Small front wheel for a rolling toy dog, used on smooth indoor floors with dust and hair about. It runs dry, for the toy's life.

- It turns on a fixed 2 mm steel pin, 5.5 mm above the floor.
- The fork's cheeks stand 4.7 mm apart at the pin and close in to about 4.5 mm higher up; its crown is 12.2 mm above the floor.
- The pin trails the fork's swivel axis by 3 mm. Fork and wheel swing right round inside a housing of 18.2 mm bore.
- Normal load: 2.7 N. Worst: about 54 N, when a child leans on the toy's head and the rear wheels lift.
- The toy turns on the spot, so the wheel must swivel willingly.

Running dry on a steel pin calls for acetal, which slides well without oil; injection moulding gives the bore and both faces in one shot.

The pin's height fixes the diameter at 11 mm. Its rim then sweeps 3 + 5.5 = 8.5 mm from the swivel axis, inside the housing's 9.1. At 4 mm wide the wheel has at least 0.2 mm a side between the cheeks.

The bore is 2.2 mm, 0.2 over the pin, and keeps the wheel's full width. The worst load then presses with 54 / (2 x 4) = 7 MPa, which acetal bears for a moment.

The edges are rounded by 1.5 mm, which leaves a tread only 1 mm wide that twists easily on the floor as the castor swivels. A ring-shaped recess in each face leaves a 1.8 mm web and a rim of about the same thickness, so the wheel cools evenly and stays round.

CAD program (build123d, mm):

```python
"""Castor wheel."""

import math
from build123d import *

DRAFT = 1
CASTOR_D = 11
CASTOR_WIDTH = 4
SHAFT = 2


def cut(*solids):
    add(list(solids), mode=Mode.SUBTRACT)


def lean(z0, z1, draft):
    return abs(z1 - z0) * math.tan(math.radians(draft))


def rod(at, d, z0, z1, draft=DRAFT):
    """A boss, or the pin that forms a hole: d across at its tip z0, growing with the draft toward z1."""
    tip = Plane((*at, z0), x_dir=(0.8, 0.6, 0), z_dir=(0, 0, z1 - z0))
    return Solid.make_cone(d / 2, d / 2 + lean(z0, z1, draft), abs(z1 - z0), tip) if draft else Solid.make_cylinder(d / 2, abs(z1 - z0), tip)


with BuildPart() as wheel:
    Cylinder(CASTOR_D / 2, CASTOR_WIDTH)
    fillet(wheel.edges().filter_by(GeomType.CIRCLE), 1.5)
    Hole(SHAFT / 2 + 0.1)
    cut(*[rod((0, 0), CASTOR_D - 3.6, s * 0.9, s * 3) - rod((0, 0), SHAFT + 2.2, s * 3, s * 0.9) for s in (-1, 1)])

result = wheel.part
```
